- Carries one of a wheel dolly's two rollers, between two casters. It moves with a square tube welded on top of it.
- Datum: centre of that tube's underside; x runs along the arm. The tube is 41.3 mm wide.
- Casters at x = −421 and +133 mm, with M12 stems pointing up. Their top faces stand 13.2 mm above the datum.
- Roller: centre at x = −183.5 mm, 294 mm long, 62 mm bore. It must pass over one end of the finished arm and turn on saddles that sit on it. Its axis should lie as low as the casters allow.
- An M16 bolt goes up through arm and tube at x = 0.
- Load on the roller: 3,335 N down and 4,000 N level, square to the arm. No lasting bend at 1.5 times that.
- 3,000 a year, from a shop with a press brake and inch stock.

Two bendings meet beside the tube. The caster at +133 mm carries 1,430 N, which gives 220 Nm upright. The level push gives 4,000 × 163 mm = 652 Nm.

A flat bar laid wide suits both and fits inside the roller with room for saddles. In S355, 41.3 × 19 mm, the stresses are 88 and 120 MPa, together about 210, and with twist an estimated 230. At 1.5 times the load that is 345 MPa, just the yield of S355 at this thickness: no margin is left, so a proof test must decide.

The bar runs flat under tube and roller, then cranks up 32.2 mm at both ends to lie on the casters. This keeps the roller low, where the tyre's outward push is smaller. The bends are 40° on a 40 mm radius at mid-thickness, gentle enough for the tilted roller to be threaded over. Inside, the radius is only 30.5 mm, which is tight for 19 mm bar, so trial bends must be checked for cracks.

The bar is cut, press-bent, then drilled in a jig: 12.5 mm for the stems and 16.5 mm for the bolt, all in the straights. It is powder coated after welding.

The model, in CadQuery:

```python
"""Sliding arm. z = 0 is the middle of the flat bar's thickness, 9.5 mm below the datum."""

from math import cos, radians, sin
import cadquery as cq

STEM_D = 12
OUTER = 50.8
INNER = 41.275
BAR_W, BAR_T, BAR_CORNER = 41.275, 19.05, 3
FIXED_CRANK, CRANK_ANGLE, CRANK_R = 37, 40, 40
SLIDING_CRANK = FIXED_CRANK - (OUTER - INNER) / 2
ARM_TIPS = (-438, 151)
ARM_FLAT = (-314, 22)
CASTER_X = (-421, 133)
BOLT_HOLE = 16.5


def crank_slope(height):
    """The straight between a crank's two bends, and the crank's run."""
    angle = radians(CRANK_ANGLE)
    straight = (height - 2 * CRANK_R * (1 - cos(angle))) / sin(angle)
    return straight, 2 * CRANK_R * sin(angle) + straight * cos(angle)


height = SLIDING_CRANK

_, run = crank_slope(height)
left, right = ARM_FLAT

# each bend's length and rise
bend_x = CRANK_R * sin(radians(CRANK_ANGLE))
bend_z = CRANK_R * (1 - cos(radians(CRANK_ANGLE)))

path = (
    cq.Workplane("XZ")
    .moveTo(ARM_TIPS[0], height)
    .lineTo(left - run, height)
    .tangentArcPoint((left - run + bend_x, height - bend_z), relative=False)
    .lineTo(left - bend_x, bend_z)
    .tangentArcPoint((left, 0), relative=False)
    .lineTo(right, 0)
    .tangentArcPoint((right + bend_x, bend_z), relative=False)
    .lineTo(right + run - bend_x, height - bend_z)
    .tangentArcPoint((right + run, height), relative=False)
    .lineTo(ARM_TIPS[1], height)
    .wire()
)

arm = (
    cq.Workplane("YZ", origin=(ARM_TIPS[0], 0, height))
    .sketch()
    .rect(BAR_W, BAR_T)
    .vertices()
    .fillet(BAR_CORNER)
    .finalize()
    .sweep(path)
)

# caster stem holes and the bolt hole, drilled from above
arm = (
    arm.copyWorkplane(cq.Workplane("XY", origin=(0, 0, height + BAR_T / 2)))
    .pushPoints([(x, 0) for x in CASTER_X])
    .hole(STEM_D + 0.5)
    .pushPoints([(0, 0)])
    .hole(BOLT_HOLE)
)

result = arm
```
